- One sheet of a servo motor's stator stack, 50 long in all. It carries the flux of twelve coils facing a ten-pole rotor.
- Datum: the axis, with one tooth along x.
- Outside: aluminium housing bored 55 js6. The stack is shrunk in and must hold 3.82 N m together with a retaining compound.
- A 2 mm pin stands 1.6 into the housing bore at 90° from x and clocks the stack.
- Inside: rotor 29.4 diameter over its band.
- One coil on each tooth: 45 turns of wire 0.58 over enamel, laid by a needle from the bore, over liners 0.2 thick.
- End insulators locate by six pegs, 1.3 diameter, on radius 25.4 at 0° and every 60°.
- Flux reverses at up to 417 Hz. The winding runs near 120 °C.
- The stack must be handled as one piece before winding.
- 10 million sheets a year.

Ten million sheets call for a progressive die. M400-50A in 0.5 mm makes the stack from one hundred closed rings. Six half-sheared dimples, 0.25 mm high, lock each sheet into the last, so the pack leaves the press whole. With pegs on every sheet, though, the first of a pack would lock into the pack before it, and the press would deliver one unbroken column. So the die has a second setting that, on every hundredth sheet, pierces six 1.2 mm holes in place of the dimples. That sheet starts the new pack: it has no pegs to enter the pack before it, and its holes take the pegs of the sheet that follows. The program builds both sheets; its result is the dimpled one, of which each pack has 99.

The outside is 55.07 mm, for a shrink fit of 0.07 mm. The 30.2 mm bore leaves a running gap of 0.4 mm.

Teeth are 4 mm wide. Their flux splits both ways behind the slot, so each side needs 2 mm, and the ring behind a slot has 2.3 mm at its thinnest. The slot opens 2 mm to the bore for the needle.

Dimples and peg holes lie behind alternate teeth, where the ring is thicker. So does the pin's notch, 2.2 wide and 1.7 deep, which clears the pin by 0.1 mm at its floor.

The part in build123d (millimetres):

```python
"""Stator lamination."""

import math
from build123d import *

STATOR_BORE = 55
TEETH = 12
SHEET = 0.5
SHRINK_FIT = 0.07
AIR_BORE = 30.2
TOOTH = 4
SHOE_TIP = 0.6
SHOE_BACK = 16.3
SLOT_OPEN = 2
SLOT_FLOOR = 24.4
SLOT_CORNER = 0.5
INTERLOCK = (1.2, 0.25)  # half-sheared dimples by which the die presses each sheet into the last: diameter, height
INTERLOCK_RADIUS = 24  # at the root of every other tooth
PEG_RADIUS = 25.4
PEG_HOLE = 1.6
PEGS = 6
LOCK_NOTCH = (2.2, 1.7)  # width, depth


def slope(degrees):
    return math.tan(math.radians(degrees))


def polar(radius, degrees):
    return radius * math.cos(math.radians(degrees)), radius * math.sin(math.radians(degrees))


def circle_of(diameter, count, start):
    return [polar(diameter / 2, start + 360 * k / count) for k in range(count)]


PEG_PLACES = circle_of(2 * PEG_RADIUS, PEGS, 0)
STATOR_INTERLOCKS = circle_of(2 * INTERLOCK_RADIUS, PEGS, 180 / PEGS)


def outline(points, plane=Plane.XZ):
    """A closed outline through (u, v) or (u, v, corner radius)."""
    with BuildSketch(plane) as sketch:
        Polygon(*[point[:2] for point in points], align=None)
        for u, v, radius in (point for point in points if len(point) > 2):
            fillet(sketch.vertices().sort_by_distance((u, v, 0))[0], radius)
    return sketch.sketch


def slot_outline():
    """One winding slot, between the tooth along x and the next."""
    half = 180 / TEETH
    mouth = math.sqrt((AIR_BORE / 2) ** 2 - (SLOT_OPEN / 2) ** 2)

    def on_middle(along):
        return tuple(Vector(along, -SLOT_OPEN / 2).rotate(Axis.Z, half))[:2]

    side = [on_middle(mouth - 1), (*on_middle(mouth + SHOE_TIP), 0.3), (SHOE_BACK, TOOTH / 2, SLOT_CORNER), (SLOT_FLOOR, TOOTH / 2, SLOT_CORNER)]
    return [*side, (SLOT_FLOOR, SLOT_FLOOR * slope(half), SLOT_CORNER), *[across_slot(point) for point in side[::-1]]]


def across_slot(point):
    """A point mirrored about the middle of the first slot."""
    x, y, *radius = point
    return (*polar(math.hypot(x, y), 360 / TEETH - math.degrees(math.atan2(y, x))), *radius)


def stator_outside():
    """The notch for the lock pin lies behind a tooth, where the yoke carries least flux."""
    with BuildSketch() as sketch:
        Circle((STATOR_BORE + SHRINK_FIT) / 2)
        with Locations((0, STATOR_BORE / 2)):
            RectangleRounded(LOCK_NOTCH[0], 2 * LOCK_NOTCH[1], SLOT_CORNER, mode=Mode.SUBTRACT)
    return sketch.sketch


def interlock(face_at):
    """A dimple's peg on that face, or its pit in it."""
    with BuildPart() as dimple:
        with Locations((0, 0, face_at)):
            Cylinder(INTERLOCK[0] / 2, INTERLOCK[1], align=(Align.CENTER, Align.CENTER, Align.MIN))
    return dimple.part


def make_sheet(first=False):
    """One sheet. The first of each pack has holes in place of dimples, which part it from the pack before."""
    with BuildPart() as sheet:
        with BuildSketch():
            add(stator_outside())
            Circle(AIR_BORE / 2, mode=Mode.SUBTRACT)
            with PolarLocations(0, TEETH):
                add(outline(slot_outline(), Plane.XY), mode=Mode.SUBTRACT)
            with Locations(*PEG_PLACES):
                Circle(PEG_HOLE / 2, mode=Mode.SUBTRACT)
        extrude(amount=SHEET)
        with Locations(*STATOR_INTERLOCKS):
            if first:
                Hole(INTERLOCK[0] / 2)
            else:
                add(interlock(SHEET))
                add(interlock(0), mode=Mode.SUBTRACT)
    return sheet.part


first_sheet = make_sheet(first=True)  # one in every hundred
result = make_sheet()
```
